We need the small gear on each motor of a toy quadcopter: four per aircraft, 800,000 a year.

It sits on a knurled shaft, 1.0 mm at its core with crests 0.05 mm higher, that stands 5 mm out of the motor, and meshes at right angles with an acetal crown gear of 48 teeth, module 0.3, 20° pressure angle. The reduction should lie between 4.2 and 4.5. Measured up from the motor's axis, the crown's tooth tips are at 1.50 mm and its tooth roots at 2.11. The crown's teeth span 1.85 to 2.75 mm from the motor's face, and its cup begins 5.9 mm from that face.

At full throttle the motor turns at about 35,000 rpm. The greatest torque here is 1.5 N mm. There is a trace of grease and no seal.

With 48 teeth on the crown, 11 here give 4.36 to 1; 10 or 12 would fall outside the range. At module 0.3 the pitch diameter is 3.3 mm. So few teeth tend to be thin at the root, so I shift the profile outward by 0.3 module. The tip diameter becomes 3.93 mm, which leaves 0.15 mm to the crown's roots.

The crown is only 0.9 mm wide, but the pinion is 3.6 mm long. The extra length is for grip on the shaft. It is pressed on until flush with the shaft's end, which covers the crown's teeth and stops 0.9 mm short of its cup. The bore is 0.99 mm, with the knurl biting in, and has a small lead-in at its mouth.

PA6 runs well against acetal with little grease. Injection moulding forms teeth and bore in the same half of the mould, so they stay concentric, which matters at 35,000 rpm.

CAD program (build123d, mm):

```python
"""Pinion. The z axis is the motor's, pointing away from it; z = 0 is the end with the lead-in, 1.4 mm from the motor's face."""

import math
from build123d import *

SIDES = (1, -1)
MOTOR_SHAFT = (1.0, 5)
MODULE = 0.3
PINION_TEETH = 11
PRESSURE_ANGLE = 20
SHIFT = 0.3
BACKLASH = 0.1
PINION_L = 3.6
PINION_GRIP = 0.01


def polar(radius, angle, centre=(0, 0)):
    return centre[0] + radius * math.cos(math.radians(angle)), centre[1] + radius * math.sin(math.radians(angle))


def polygon(points, plane=Plane.XY):
    with BuildSketch(plane) as sketch:
        Polygon(*points, align=None)
    return sketch.sketch


def turned(at, profile, mode=Mode.ADD):
    """A profile (radius, z) revolved about an upright axis."""
    revolve(polygon(profile, Plane((*at, 0), x_dir=(1, 0, 0), z_dir=(0, -1, 0))), Axis((*at, 0), (0, 0, 1)), mode=mode)


def pilot(at, d, z0, z1, lead=0.3):
    """A cored hole with a lead-in at its mouth z0."""
    turned(at, [(0, z0), (d / 2 + lead, z0), (d / 2, z0 + math.copysign(lead, z1 - z0)), (d / 2, z1), (0, z1)], Mode.SUBTRACT)


def involute(angle):
    return math.tan(angle) - angle


def pinion_half_tooth(radius):
    """Half the angle that a pinion tooth fills at this radius, in radians."""
    alpha = math.radians(PRESSURE_ANGLE)
    base = MODULE * PINION_TEETH / 2 * math.cos(alpha)
    thick = MODULE * (math.pi / 2 + 2 * SHIFT * math.tan(alpha)) - BACKLASH / 2
    return thick / (MODULE * PINION_TEETH) + involute(alpha) - involute(math.acos(min(base / radius, 1)))


pitch = MODULE * PINION_TEETH / 2
root, base, tip = pitch - MODULE * (1.25 - SHIFT), pitch * math.cos(math.radians(PRESSURE_ANGLE)), pitch + MODULE * (0.75 + SHIFT)
with BuildPart() as part:
    with BuildSketch(mode=Mode.PRIVATE) as tooth:
        with BuildLine():
            flanks = [[polar(r, side * math.degrees(pinion_half_tooth(r))) for r in (root - 0.2, base, (base + tip) / 2, tip)] for side in SIDES]
            for flank in flanks:
                Line(*flank[:2])
                ThreePointArc(*flank[1:])
            ThreePointArc(flanks[0][-1], (tip, 0), flanks[1][-1])
            Line(flanks[0][0], flanks[1][0])
        make_face()
    with BuildSketch():
        Circle(root)
        with PolarLocations(0, PINION_TEETH):
            add(tooth.sketch)
    extrude(amount=PINION_L)
    pilot((0, 0), MOTOR_SHAFT[0] - PINION_GRIP, 0, PINION_L, 0.1)

result = part.part
```
